A gas regulator is set by an M10×1 stem of 303 stainless steel, and this part is the fixed thread in which the stem turns, under up to 2.5 N·m from the hand and up to 1,000 N of upward push from the range spring. It sits in a plain 14 mm hole through the 5.5 mm roof of a stainless bonnet; measured upward from the roof's underside, where the hole has a 0.5 mm chamfer and the room below is 27 mm wide, the stem's 14 mm collar must stop at −3 mm and a stop nut, 16 mm across flats, at +6 mm, both on this part and not on the bonnet. It works outside the gas at −26 to 74 °C, and we need 1,000 a year.

The thread must turn under load without seizing, and the push must not drive the part out of the roof.

I turn it from CuAl10 bronze, because stainless running in stainless tends to gall.

- **Flange below the roof:** 19 mm in diameter and 3 mm thick. The part is pressed in from below, so the spring seats it. The flange bears on a ring from 15 to 18.4 mm: 1,000 N / 89 mm² = 11 MPa. Its lower face is the collar's stop.
- **Barrel:** 14.04 mm in the 14 mm hole. This grip stops it turning with the stem, and a 0.4 mm chamfer starts it straight.
- **Length:** the barrel rises 6 mm, 0.5 mm above the roof. Ended flush, it would let the wider stop nut land on the bonnet.
- **Thread:** M10×1 through all 9 mm. Nine turns of about 16 mm² each carry 1,000 N at 7 MPa. The press fit closes the thread by about 0.03 mm, and a 6H/6g fit may leave only 0.026 mm, so a tight stem could bind. I therefore have an M10×1 6H tap run through after pressing, and the chips blown out before the stem goes in. The model shows the thread as a plain bore, with a note of the tapping.

The model, in OpenSCAD:

```openscad
// Stem bush.

$fn = 96;

BONNET_H = 55.5;
CEILING = 50;
BUSH_D = 14;
BUSH_FLANGE = 3;
FLANGE_D = 19;
STEM_THREAD_D = 10;

lo = -BUSH_FLANGE;
hi = BONNET_H - CEILING + 0.5;
d = BUSH_D + 0.04;
flange_chamfer = 0.3;
end_chamfer = 0.4;

// pressed in from below, so that the spring loads its flange
// M10x1 thread, drawn as a plain bore: run a 6H tap through after pressing, which closes it
module bush() {
    rotate_extrude()
        polygon([
            [STEM_THREAD_D / 2, lo],
            [FLANGE_D / 2, lo],
            [FLANGE_D / 2, -flange_chamfer],
            [FLANGE_D / 2 - flange_chamfer, 0],
            [d / 2, 0],
            [d / 2, hi - end_chamfer],
            [d / 2 - end_chamfer, hi],
            [STEM_THREAD_D / 2, hi]
        ]);
}

bush();
```
